Main shaft of a direct-drive servo motor: 2000 rpm, 200 N m peak, 400 a year. Distances run back from its front face.

- Spline hub seats on the front face: spigot 55.98 across and 43 long, eight M6 screws on a 70 circle
- Machine's 40 mm shaft slides in through the hub, up to 168 deep, with grease that must not reach the rear
- Front bearing, bore 85, from 0.2 to 22.2
- A fixed ring, bore 94, surrounds the shaft from 22.2 to 32.8
- Magnet sleeve and rings, bore 80, from 72.2 to 228.2, shrunk on from the rear
- Rear bearing 45 x 85 x 19, front at 244.2, held by a 1.75 mm circlip
- Rear end at 269.2: an encoder stub, 16 across and 16 long, is pressed in; before that, an M12 mandrel guides the rotor into the stator

Everything at the front has to fit inside an 85 mm journal. The 56 mm socket and the M6 threads leave 4 mm of steel inside the threads and 4.5 outside, so I use heat-treated 42CrMo4 bar. Torsion is no issue: in the 80 mm core with its 48 mm bore, 200 N m gives about 2 MPa.

The bore is 200 mm deep and blind. That clears the machine's shaft, and the solid end keeps grease from the encoder. About 30 mm of steel remains between it and the M12 mandrel thread, which lies under the 16 mm stub bore.

Outside, a 92 mm collar gives both the front bearing and the magnet rings a shoulder, and runs 1 mm clear of the fixed ring. From there the diameters step down toward the rear, so the sleeve and rear bearing slide on. The three seats are ground in one holding, with relief grooves at their shoulders.

The model, in build123d:

```python
"""Rotor shaft."""

from math import cos, radians, sin
from build123d import *

PITCH = {3: 0.5, 4: 0.7, 5: 0.8, 6: 1.0, 10: 1.5, 12: 1.75, 16: 1.5}
TAP_RUN = 1.7  # pitches of drilled hole under a blind thread
LEAD_IN = 1.0
EDGE = 0.5
FRONT_BEARING, FRONT_BEARING_Y = (85, 130, 22), 32  # 6017, locating
REAR_BEARING, REAR_BEARING_Y = (45, 85, 19), 276  # 6209, floating
FRONT_GRIP = 0.01
REAR_GRIP = 0.008
CLIP_GROOVE_D = 42.5
CLIP_GROOVE_W = 1.85
SHEET_T, SHEETS, STACK_Y = 0.5, 280, 112
STACK_L = SHEET_T * SHEETS
SHAFT_PROUD = 0.2  # the hub seats on the shaft, just clear of the bearing
SHAFT_Y = FRONT_BEARING_Y - SHAFT_PROUD
COLLAR_D, CORE_SEAT_D, CORE_GRIP, REAR_STEP_D, SHAFT_END_Y = 92, 80, 0.06, 54, 301
HOLLOW_D, HOLLOW_L, SOCKET_D, SOCKET_L, HUB_THREAD = 48, 200, 56, 45, 14
RELIEF_W, RELIEF_DEPTH = 2, 0.3  # run-out for the grinding wheel
RING_T = 8
TAIL_D = 16
TAIL_BORE_L = 18
MANDREL_D, MANDREL_THREAD = 12, 18  # under the tail shaft, for the mandrel that guides the rotor into the stator
HUB_PCD = 70
HUB_SCREWS = 8
HUB_ANGLE = 11.5


def polar(r, angle):
    return r * cos(radians(angle)), r * sin(radians(angle))


def circle_of(pcd, count, start=0):
    return [polar(pcd / 2, start + k * 360 / count) for k in range(count)]


HUB_HOLES = circle_of(HUB_PCD, HUB_SCREWS, HUB_ANGLE)


def half_section(points):
    """A sketch to revolve about z, from (radius, z) corners."""
    with BuildSketch(Plane.XZ) as section:
        Polygon(*points, align=None)
    return section.sketch


def turned(outside, inside=None):
    """The half section between two profiles that run from front to rear; solid if there is no inner one."""
    return half_section([*outside, *reversed(inside or [(0, outside[0][1]), (0, outside[-1][1])])])


def on_face(z, way, points):
    """Places for holes at (x, y) on a face at z that looks along way (+1 or -1)."""
    return [Location((x, y, z), (0 if way > 0 else 180, 0, 0)) for x, y in points]


def drill_depth(d, thread):
    return thread + TAP_RUN * PITCH[d]


def tapped_hole(d, thread):
    """A blind thread at its major diameter, with the tap drill's run beneath it."""
    CounterBoreHole((d - PITCH[d]) / 2, d / 2, thread, drill_depth(d, thread))


JOURNAL_END = FRONT_BEARING[2] + SHAFT_PROUD
COLLAR_END = STACK_Y - RING_T - SHAFT_Y
CORE_END = COLLAR_END + STACK_L + 2 * RING_T + 2 * LEAD_IN
REAR_SHOULDER = REAR_BEARING_Y - SHAFT_Y
CLIP_Z = REAR_SHOULDER + REAR_BEARING[2]
SHAFT_L = SHAFT_END_Y - SHAFT_Y
FRONT_JOURNAL_D, REAR_JOURNAL_D, CORE_D = FRONT_BEARING[0] + FRONT_GRIP, REAR_BEARING[0] + REAR_GRIP, CORE_SEAT_D + CORE_GRIP
SHAFT_OUTSIDE = [
    (FRONT_JOURNAL_D / 2 - LEAD_IN, 0), (FRONT_JOURNAL_D / 2, LEAD_IN), (FRONT_JOURNAL_D / 2, JOURNAL_END), (COLLAR_D / 2, JOURNAL_END), (COLLAR_D / 2, COLLAR_END),
    (CORE_D / 2, COLLAR_END), (CORE_D / 2, CORE_END - 2 * LEAD_IN), (CORE_D / 2 - LEAD_IN, CORE_END), (REAR_STEP_D / 2, CORE_END), (REAR_STEP_D / 2, REAR_SHOULDER),
    (REAR_JOURNAL_D / 2, REAR_SHOULDER), (REAR_JOURNAL_D / 2, SHAFT_L - LEAD_IN), (REAR_JOURNAL_D / 2 - LEAD_IN, SHAFT_L)]
SHAFT_SOCKET = [(SOCKET_D / 2 + LEAD_IN, 0), (SOCKET_D / 2, LEAD_IN), (SOCKET_D / 2, SOCKET_L)]
SHAFT_TAIL_BORE = [(TAIL_D / 2, SHAFT_L - TAIL_BORE_L), (TAIL_D / 2, SHAFT_L - EDGE), (TAIL_D / 2 + EDGE, SHAFT_L)]
SHAFT_GROOVES = [  # floor diameter, start, width
    (FRONT_BEARING[0] - 2 * RELIEF_DEPTH, JOURNAL_END - RELIEF_W, RELIEF_W),
    (CORE_SEAT_D - 2 * RELIEF_DEPTH, COLLAR_END, RELIEF_W),
    (REAR_BEARING[0] - 2 * RELIEF_DEPTH, REAR_SHOULDER, RELIEF_W),
    (CLIP_GROOVE_D, CLIP_Z, CLIP_GROOVE_W),
]

with BuildPart() as shaft:
    revolve(turned(SHAFT_OUTSIDE), Axis.Z)
    Hole(HOLLOW_D / 2, HOLLOW_L)
    revolve(turned(SHAFT_SOCKET), Axis.Z, mode=Mode.SUBTRACT)
    revolve(turned(SHAFT_TAIL_BORE), Axis.Z, mode=Mode.SUBTRACT)
    with BuildSketch(Plane.XZ):
        for d, z, width in SHAFT_GROOVES:
            with Locations((d / 2, z)):
                Rectangle(2, width, align=Align.MIN)
    revolve(axis=Axis.Z, mode=Mode.SUBTRACT)
    with Locations(*on_face(0, -1, HUB_HOLES)):
        tapped_hole(6, HUB_THREAD)
    with Locations((0, 0, SHAFT_L - TAIL_BORE_L)):
        tapped_hole(MANDREL_D, MANDREL_THREAD)

result = shaft.part
```
